A display box for watches has a lid that meets its base along a sloping plane. This panel is the low front wall of the base, and the lid comes down on it.

Datum: the panel's outer face and the underside of the case.

- Side panels take its ends, with shoulders 332 mm apart. They are rebated to suit its thickness.
- The floor panel is 9 mm thick, flush below, and reaches to 4 mm behind the outer face.
- The lid meets it on a plane 48.0 mm high at the outer face, rising 30° towards the rear.
- Inside, a 1.5 mm lining is glued on. The next part begins 11 mm behind the outer face.
- The lid weighs about 1 kg and may be dropped shut.
- It is seen from the front and must look like furniture. 20,000 a year.

With 11 mm to the next part and 1.5 mm of lining, the wall can be at most 9.5 mm thick, so 9 mm MDF fits. It is a plain strip, 332 mm long, that comes off the saw with its top edge already bevelled at 30°. The edge is 48 mm high outside and 53 mm inside. The lid therefore lands on the whole thickness and not on a corner.

The bevel's outer corner is broken by 0.7 mm. A sharp edge would chip under a dropped lid and hold lacquer badly.

A routed rebate, 9 mm high along the bottom, takes the floor and leaves a 4 mm lip in front of it, so the floor's joint does not show on the face. The panel is glued in and lacquered with the finished box.

The model, in CadQuery:

```python
"""Base front, lying face up: its outer face is on z = 0, and its height runs along y from the underside of the case at y = 0."""

from math import cos, radians, sin, tan
import cadquery as cq

W, D, H = 340, 180, 200
WALL = 9
BACK = 12  # the back carries the hinges
ROUND = 4  # radius of the outer edges, and the lip that each rebate leaves
SPAN = W - 2 * ROUND  # length of the panels between the sides
SEAM_ANGLE, SEAM_BREAK = 30, 0.7  # the seam runs through the middle of the sides


def seam(y):
    """Height of the seam between base and lid."""
    return H / 2 + (y - D / 2) * tan(radians(SEAM_ANGLE))


def strip(thickness, height, slope, far):
    """Section of a front or back panel: from the bevel at the seam to the square edge at far."""
    a, away = radians(slope), SEAM_BREAK if far > height else -SEAM_BREAK
    return [
        (far, 0),
        (height + away, 0),
        (height + SEAM_BREAK * sin(a), -SEAM_BREAK * cos(a)),
        (height + thickness * tan(a), -thickness),
        (far, -thickness),
    ]


BASE_FRONT = strip(WALL, seam(0), SEAM_ANGLE, 0)

panel = cq.Workplane("YZ").polyline(BASE_FRONT).close().extrude(SPAN / 2, both=True)

# rebate for the floor
rebate = cq.Workplane("XY", origin=(0, 0, -ROUND - BACK)).box(SPAN, WALL, BACK, centered=(True, False, False))

result = panel.cut(rebate)
```
